Inside a turbine's inlet pipe a sliding rod carries the spear that regulates the jet. The rod needs a guide in mid-stream, close behind the spear.

Set the datum at the nozzle end of a recess for this part, 264 mm in diameter and 24 mm long. The first 4 mm are in the nozzle holder, the other 20 mm in the inlet bend. The two castings have no other spigot, so this part must centre one on the other. The waterway is 248 mm in diameter.

The 40 mm rod runs on the pipe's axis in a bronze bush, 50 mm outside and 60 mm long, with a ring groove at mid-length. Fully open, the spear's back comes to 60 mm on the nozzle side of the datum.

Flow is 0.19 m³/s toward the nozzle, slightly silty, at 17.7 bar all round the part; the proof test is at 27 bar. The jet suffers from any wake. Plan for 40 a year.

The guide has to hold the rod centrally and disturb the water little. I make it a ring, a slim hub and four vanes, cast in one piece of ductile iron.

The ring is turned to 263.85 mm and fills the 24 mm recess. It is trapped when the nozzle is bolted on, so it needs no screws to hold it, and it centres holder and bend on each other.

The vanes are 12 mm thick with elliptical sections, about 55 mm long at the hub and 18 mm at the ring. With the 72 mm hub they block about 17% of the waterway, so the water only speeds up from 3.9 to 4.7 m/s. The hub narrows toward the oncoming flow.

The hub's nose ends 50 mm from the datum, 10 mm short of the open spear. An M6 hole between two vanes takes a set screw for the bush's groove.

Ring, hub and vanes are all thickest at one plane, so a sand mould parts there without cores.

The model, in CadQuery:

```python
"""Rod support. Its ring is trapped between bend and holder, and centres the one on the other."""

import cadquery as cq

WIDE_PILOT = 0.15
STOCK = 3
PIPE_BORE = 248
SUPPORT_D = 264
SUPPORT_RING_L = 24
SUPPORT_NOSE = 50
SUPPORT_TAIL = 65
VANES, VANE_T, VANE_CHORDS = 4, 12, (60, 17)
ROD_D = 40
BUSH_D = 50
ROD_BUSH_L = 60
BUSH_GROOVE_D = 47
BUSH_SCREW_L = 12
SUPPORT_SCREW = (0, BUSH_GROOVE_D / 2 + BUSH_SCREW_L, ROD_BUSH_L / 2 - SUPPORT_NOSE)


def outline(*points):
    """A polygon; a third number rounds that corner."""
    sketch = cq.Sketch().polygon([p[:2] for p in points + points[:1]])
    for x, y, radius in (p for p in points if len(p) == 3):
        sketch = sketch.vertices(cq.NearestToPointSelector((x, y, 0))).fillet(radius).reset()
    return sketch


def support_casting():
    """Ring, hub and streamlined vanes, all thickest at the parting."""
    inner, outer, middle, end = PIPE_BORE / 2, SUPPORT_D / 2 + STOCK, SUPPORT_RING_L / 2, SUPPORT_RING_L + STOCK
    ring = cq.Workplane("XZ").placeSketch(
        outline((inner + 0.5, -STOCK), (outer, -STOCK), (outer + 0.5, middle), (outer, end), (inner + 0.5, end), (inner, middle, 30))
    ).revolve()
    hub = cq.Workplane("XZ").placeSketch(
        outline((0, -SUPPORT_NOSE - STOCK), (31, -SUPPORT_NOSE - STOCK), (35, -30, 60), (36, middle, 40), (35, 48, 15),
                (26, SUPPORT_TAIL + STOCK), (0, SUPPORT_TAIL + STOCK))
    ).revolve()

    root, tip = BUSH_D / 2 - 1, inner + 3
    vane = (
        cq.Workplane("YZ", origin=(root, 0, middle))
        .ellipse(VANE_T / 2, VANE_CHORDS[0] / 2)
        .workplane(offset=tip - root)
        .ellipse(VANE_T / 2, VANE_CHORDS[1] / 2)
        .loft()
    )
    casting = ring.union(hub)
    for k in range(VANES):
        casting = casting.union(vane.rotate((0, 0, 0), (0, 0, 1), 45 + 360 * k / VANES))

    # the curves where the vanes meet hub and ring, without the long seams of the vanes
    return (
        casting.edges()
        .filter(lambda e: e.geomType() not in ("LINE", "CIRCLE") and e.Length() < VANE_CHORDS[0])
        .fillet(2.5)
    )


def support_turned():
    """What the lathe leaves standing: the ring's faces and rim, the hub's ends and bore."""
    outer, nose, clear = (SUPPORT_D - WIDE_PILOT) / 2, -SUPPORT_NOSE, PIPE_BORE / 2 - 4
    return (
        cq.Workplane("XZ")
        .polyline([
            (BUSH_D / 2, nose + 0.5), (BUSH_D / 2 + 0.5, nose),
            (clear, nose), (clear, 0),
            (outer - 0.5, 0), (outer, 0.5),
            (outer, SUPPORT_RING_L - 1), (outer - 1, SUPPORT_RING_L),
            (clear, SUPPORT_RING_L), (clear, SUPPORT_TAIL),
            (ROD_D / 2 + 1, SUPPORT_TAIL), (ROD_D / 2 + 1, nose + ROD_BUSH_L),
            (BUSH_D / 2, nose + ROD_BUSH_L),
        ])
        .close()
        .revolve(360, (0, 0, 0), (0, 1, 0))
    )


screw_hole = (
    cq.Workplane("XZ", origin=SUPPORT_SCREW)
    .workplane(offset=BUSH_SCREW_L)
    .circle(6 / 2)
    .extrude(-(BUSH_SCREW_L + STOCK))
)

result = support_casting().intersect(support_turned()).cut(screw_hole)
```
